- The stiff skin of a robot forearm, round an air bladder at 30 kPa.
- Datum: the elbow end, with the length along +x.
- Both ends are glued into 30.4 mm sockets, 13 mm deep at the elbow and 12 mm at the wrist. The socket floors are 118 mm apart.
- Inside each end sits a plug 29.2 mm across.
- M5 screws enter the plugs from one side, at x = 7 and 111.
- An air fitting 8 mm across seats on the wrist plug at x = 98, on the same side.
- Bending, in the upright plane square to those screws: 0.4 N·m from weight, and up to 2.75 N·m if the arm is blocked.
- Every gram counts, as the elbow must lift it.
- Five needed a year.

Bending decides the wall. At 30 mm outside and 0.3 mm thick, the worst moment gives 2,750 / (π × 14.85² × 0.3) = 13 MPa, about a quarter of PET's yield, and the bladder backs the thin skin from inside. The sleeve weighs about 5 g.

It starts as flat sheet, so the holes are laser-cut before it is rolled hot and butt-welded. That needs only a plain mandrel, on which the weld is made with its bead outside. This keeps the 29.4 mm bore clear for the plugs.

The outside leaves 0.2 mm of glue all round in the sockets, but only once the weld's bead is pared flush there, over the last 13 mm at the elbow and 12 mm at the wrist. Two 5.5 mm holes clear the screws, and a 10 mm hole lets the air fitting seat on the plug without touching the sleeve. All three lie on the side, near the neutral axis, where they cost little strength. The seam runs underneath.

The model, in CadQuery:

```python
"""Fore sleeve."""

import cadquery as cq

FORE_L = 158  # elbow axis to the face of the wrist plate
LINK_D = 30
SLEEVE_T = 0.3
SLEEVE_ID = LINK_D - 2 * SLEEVE_T
SLEEVE_GAP = 0.1  # butt seam underneath, welded on a mandrel so that its bead lies outside
LINK_START = 33  # from a joint axis to the end of a link
WRIST_FLOOR = 7  # from the end of the forearm to the face of the wrist plate
FORE_SLEEVE_L = FORE_L - LINK_START - WRIST_FLOOR
LINK_PORT_AT = 20  # the M5 air port, from the far end of a link, clear of its socket
LINK_PORT_CLEAR = 10
CROSS_AT = 7  # the M5 cross hole, from the end of a link
CROSS_CLEAR = 5.5


def sleeve_holes(length):
    """Place and diameter of the two cross holes and the way to the air port."""
    return [(CROSS_AT, CROSS_CLEAR), (length - CROSS_AT, CROSS_CLEAR), (length - LINK_PORT_AT, LINK_PORT_CLEAR)]


length = FORE_SLEEVE_L

tube = cq.Workplane("YZ").circle(LINK_D / 2).circle(SLEEVE_ID / 2).extrude(length)
seam = cq.Workplane("YZ").center(0, -LINK_D / 2).rect(SLEEVE_GAP, 2).extrude(length)
tube = tube.cut(seam)

for x, d in sleeve_holes(length):
    hole = cq.Workplane("XZ", origin=(x, LINK_D / 2, 0)).circle(d / 2).extrude(2)
    tube = tube.cut(hole)

result = tube
```
